- Holds up a backing strip on which conveyor belts are drilled.
- Datum: the top of a steel arm. On one side its rounded edge begins 4 mm from the pillar's axis; the rest is flat.
- Above: a shim washer, 12 mm outside and 6.4 mm inside, with its underside 52 mm over the datum. It is built of thin layers and peeled to level the strip.
- An M6 screw runs down the pillar's axis from the strip into the arm and clamps the stack with about 5 kN.
- On its way up the pillar passes a slot 13 mm wide in a sloping sheet.
- Drilling adds up to 300 N downward.
- Cut-out belt pieces slide past; dry indoor air.
- 180 a year.

This is a strut with a screw through it, so a piece of drawn tube does the whole job. S235 tube, 12 mm outside with a 2.5 mm wall, is sawn to 52 mm and zinc plated.

The outside matches the shim and leaves 0.5 mm a side in the 13 mm slot. The 7 mm bore lets the M6 screw pass with 0.5 mm a side.

The ring's area is π/4 x (12² - 7²) = 75 mm². Clamping and drilling together, 5.3 kN, press it with 71 N/mm². The arm's rounded edge takes 12 mm² from under the foot, which raises this to 85 N/mm² there, still well below the steel's yield of 235. A thinner wall would save nothing worth having.

Length needs no close tolerance, because the shim takes up the error. The ends must be square and free of burrs, or the strip will tilt as the screw is tightened.

The part in build123d (millimetres):

```python
"""Backing pillar."""

from build123d import *

ARM = 120
ARM_Z = 650
TRAY_T = 1.5
SHIM_T = 3  # laminated shims, peeled or stacked to suit the welded frame
BELT_Z = 845
BACKING_TUBE = 40
BACKING = (35, 20)
PROP = (12, 2.5)
CHUTE_Z = ARM_Z + ARM + BACKING_TUBE
PROP_TOP, PROP_FOOT = BELT_Z - BACKING[1] - SHIM_T, (ARM_Z + ARM, CHUTE_Z + TRAY_T)


def outline(points):
    """A polygon; a third number rounds that corner."""
    with BuildSketch() as sketch:
        Polygon(*[p[:2] for p in points], align=None)
        for p in points:
            if len(p) > 2 and p[2]:
                fillet(sketch.vertices().sort_by_distance((*p[:2], 0))[0], p[2])
    return sketch.sketch


def spin(points, mode=Mode.ADD):
    """Revolves a profile of (radius, z) about z."""
    revolve(Plane.XZ * outline(points), Axis.Z, mode=mode)


def pipe(d, wall, length):
    with BuildPart() as part:
        spin([(d / 2 - wall, 0), (d / 2, 0), (d / 2, length), (d / 2 - wall, length)])
    return part.part


result = pipe(*PROP, PROP_TOP - PROP_FOOT[0])
```
